Behind a servo motor's windings lies an encoder board with small analogue signals, and this part keeps the motor's stray field away from it. It rests on the rear bracket's flat land, between 16 and 17.15 mm radius and inside a 34.3 mm rim, and on three bosses with M2 threads 13.8 mm from the axis at 90°, 225° and 315°; a flat-bottomed board carrier, 34.1 mm across, is screwed down on top. An 8.4 mm hub turns through the middle, screw heads end 0.15 mm below the land, and 100,000 are needed a year in a closed, dry space.

A stray field is led aside by soft magnetic steel; aluminium or plastic would let its slow part through. DC01 is plain low-carbon sheet that does this and blanks cleanly.

The screw heads leave only 0.15 mm below the land, so the shield has to be flat, with no beads or dishing. It is a 0.5 mm disc, 34.1 mm across, which drops into the rim with 0.1 mm of play all round. It lies on the land and the three bosses, so the board carrier on top is supported too. Three 2.2 mm holes let the carrier's screws pass, and their uneven spacing lets it go on at one angle only.

The 9.4 mm centre hole clears the turning hub by 0.5 mm, which keeps the opening in the shield small. The disc is pierced and blanked, tumbled, and then zinc plated so that the cut edges are covered as well.

CAD program (CadQuery, mm):

```python
"""Magnetic shield."""

import math
import cadquery as cq

SPIGOT_ID = 34.3
SHIELD_T, SHIELD_HOLE = 0.5, 9.4
CARRIER_D = SPIGOT_ID - 0.2
BOARD_SCREW_R = 13.8
BOARD_SCREW_HOLE = 2.2
BOARD_SCREW_ANGLES = (90, 225, 315)  # uneven, so that shield, carrier and board fit one way only


def polar(r, angle):
    return (r * math.cos(math.radians(angle)), r * math.sin(math.radians(angle)))


BOARD_SCREWS = [polar(BOARD_SCREW_R, a) for a in BOARD_SCREW_ANGLES]


shield = (
    cq.Workplane("XY")
    .circle(CARRIER_D / 2)
    .circle(SHIELD_HOLE / 2)
    .extrude(SHIELD_T)
    .pushPoints(BOARD_SCREWS)
    .circle(BOARD_SCREW_HOLE / 2)
    .cutThruAll()
)

result = shield
```
